We need the shaft that brings tractor power into a harrow's gearbox and passes it on to a seed drill behind. Both ends are ISO 500 type 1 stubs: 1 3/8 inch, six splines, with the standard's locking groove. Overall length is 730 mm.

Distances from the front end:
- oil seal for a 45 mm shaft, 102 to 112 mm
- taper bearing, bore 45 mm, its inner ring's back at 150 mm
- taper bearing, bore 55 mm, 35 mm wide, its inner ring's back at 418 mm
- a change gear 65 mm long, directly behind that bearing, with a bore for six splines of 54 × 48 × 14 mm; it is swapped from the rear and held by a 54 mm circlip
- oil seal for a 40 mm shaft, 561 to 568 mm

The peak torque is 1,700 N m at 540 rpm. The change gear then pushes sideways with 33 kN, 493 mm from the front end. Between the bearings, gears on the neighbouring shafts come within 44 mm of the axis. 300 a year.

Everything is threaded on from one end or the other, so the diameters fall both ways from a 64 mm collar that locates the rear bearing. Behind it come the 55 mm seat, the 54 mm gear spline, a 40 mm seal journal and the stub. Forward, a 54 mm body steps down to 45 mm for bearing and seal. Short cones lead the seals up from the stubs.

The gear hangs behind its bearing. Its spline ends in a rounded relief of 46.4 mm, where 33 kN on a 38 mm lever gives about 130 MPa. The stub splines climb out over 15 mm instead, so no neck weakens them.

The stubs are still the weak place. 1,700 N m puts 374 MPa of shear in their 28.5 mm core, and the standard fixes that size. Steady full power therefore belongs at 1,000 rpm.

The shaft is 42CrMo4 bar tempered to 30 HRC: turned, splines milled, induction hardened, and bearing seats and seal journals ground.

The model, in build123d:

```python
"""Input shaft, drawn along z with z pointing forward. Its front end is at z = 290, so a place d mm from that end is at z = 290 - d."""

import math
from build123d import *

CHANGE_FACE = 50
CHANGE_HUB = 15
ROTOR_SPLINE, GEAR_SPLINE, CROWN_SPLINE = (42, 36, 10), (54, 48, 14), (68, 58, 16)  # six straight splines: outside, root, width
PTO_SPLINE = (34.85, 28.5, 8.6)  # ISO 500 type 1
RUN_OUT = 4
RELIEF = {ROTOR_SPLINE: (34.4, 6.5, 2.5), GEAR_SPLINE: (46.4, 12, 3), CROWN_SPLINE: (56, 14, 5)}  # diameter, width, radius
BEARING, OUTPUT_BEARING = (45, 85, 20.75, 19, 16), (70, 125, 26.25, 24, 21)  # ISO 355 30209 and 30214: bore, outside, width, cone, cup
FRONT_BEARING, REAR_BEARING = (45, 100, 27.25, 25, 22), (55, 100, 35, 35, 27)  # ISO 355 30309 and 33211
ROTOR_FIT, OUTPUT_FIT, FRONT_FIT, REAR_FIT = [size[0] + 0.03 for size in (BEARING, OUTPUT_BEARING, FRONT_BEARING, REAR_BEARING)]  # n6
REAR_SEAL = (40, 62, 7)
FRONT_CONE_Y, REAR_CONE_Y = 140, -128
CHANGE_Y = REAR_CONE_Y - REAR_BEARING[3]
INPUT_END, REAR_END, STUB_L, STUB_LOCK, STUB_GROOVE, STUB_COVE = 290, -440, 76, 38, 29.4, 6.8  # ISO 500 type 1


def outline(*corners):
    """Adds a polygon to the open sketch; a corner (x, y, r) is rounded."""
    Polygon(*[c[:2] for c in corners], align=None)
    for x, y, r in (c for c in corners if len(c) == 3):
        fillet(vertices().sort_by_distance((x, y, 0))[0], r)


def turned(profile):
    """A piece turned about z from its (diameter, z) corners; a third number rounds the corner."""
    with BuildPart() as piece:
        with BuildSketch(Plane.XZ):
            outline(*[(c[0] / 2, *c[1:]) for c in profile])
        revolve(axis=Axis.Z)
    return piece.part


def spline_corners(major, root, width):
    """Six parallel-sided splines with flat roots, the tips drawn out past the major diameter."""
    foot, tip = math.sqrt(root**2 - width**2) / 2, major / 2
    return [tuple(Vector(x, y).rotate(Axis.Z, 30 + 60 * k))[:2] for k in range(6)
            for x, y in ((foot, -width / 2), (tip, -width / 2), (tip, width / 2), (foot, width / 2))]


def relief(size, z):
    """The corners of the rounded groove in which a spline ends, from z upward."""
    d, width, r = RELIEF[size]
    return [(size[0], z), (d, z, r), (d, z + width, r), (size[0], z + width)]


def spline_grooves(size, z0, z1, climb=0):
    """Six grooves between two heights; they climb out over a further length above (+) or below (-)."""
    (floor, half), depth = spline_corners(*size)[0], 8
    mouth = half + depth * math.tan(math.radians(30))
    with BuildPart() as groove:
        with BuildSketch(Plane.XY.offset(z0)):
            outline((floor, -half), (floor + depth, -mouth), (floor + depth, mouth), (floor, half))
        extrude(amount=z1 - z0)
        if climb:
            way = Vector(abs(climb) / RUN_OUT, 0, climb)
            extrude(groove.faces().sort_by(Axis.Z)[-(climb > 0)], way.length, dir=way.normalized())
    return [place * groove.part for place in PolarLocations(0, 6)]


def splined_shaft(profile, *runs):
    with BuildPart() as shaft:
        add(turned(profile))
        for run in runs:
            add(spline_grooves(*run), mode=Mode.SUBTRACT)
    return shaft.part


CLIP_Y, GEAR_CLIP, SPLINE_D, COLLAR_D = CHANGE_Y - CHANGE_HUB - CHANGE_FACE - 0.3, (51, 63, 2), GEAR_SPLINE[0], 64  # DIN 471, 54 mm
RELIEF_Y = CHANGE_Y + 0.5 - RELIEF[GEAR_SPLINE][1]
REAR_SEAT = [(SPLINE_D - 2, CLIP_Y - 7), (SPLINE_D, CLIP_Y - 6), (SPLINE_D, CLIP_Y - 2.15), (GEAR_CLIP[0], CLIP_Y - 2.15), (GEAR_CLIP[0], CLIP_Y), (SPLINE_D, CLIP_Y),
             *relief(GEAR_SPLINE, RELIEF_Y), (REAR_FIT, CHANGE_Y + 2), (REAR_FIT, REAR_CONE_Y), (COLLAR_D, REAR_CONE_Y)]
CHANGE_RUN = GEAR_SPLINE, CLIP_Y - 10, RELIEF_Y + 0.8 * RELIEF[GEAR_SPLINE][2], 0
STUB_CLIMB, STUB_LEAD = 15, 24


def pto_stub(end, way, journal):
    """ISO 500 stub from its end inward; a cone leads the seal onto the journal."""
    d = PTO_SPLINE[0]
    return [(dia, end - way * s) for dia, s in ((0, 0), (d - 5, 0), (d, 2.5), (d, STUB_L + STUB_CLIMB + 1), (journal, STUB_L + STUB_LEAD))]


INPUT_SHAFT = [*pto_stub(REAR_END, -1, REAR_SEAL[0]), (REAR_SEAL[0], CLIP_Y - 13), *REAR_SEAT, (COLLAR_D, REAR_CONE_Y + 20), (SPLINE_D, REAR_CONE_Y + 40),
               (SPLINE_D, FRONT_CONE_Y), (FRONT_FIT, FRONT_CONE_Y), *pto_stub(INPUT_END, 1, FRONT_FIT)[::-1]]
INPUT_RUNS = [(PTO_SPLINE, REAR_END - 3, REAR_END + STUB_L, STUB_CLIMB), CHANGE_RUN, (PTO_SPLINE, INPUT_END - STUB_L, INPUT_END + 3, -STUB_CLIMB)]
STUB_GROOVES = REAR_END + STUB_LOCK, INPUT_END - STUB_LOCK

with BuildPart() as shaft:
    add(splined_shaft(INPUT_SHAFT, *INPUT_RUNS))
    with Locations(*[(0, 0, z) for z in STUB_GROOVES]):
        Torus(STUB_GROOVE / 2 + STUB_COVE, STUB_COVE, mode=Mode.SUBTRACT)

result = shaft.part
```
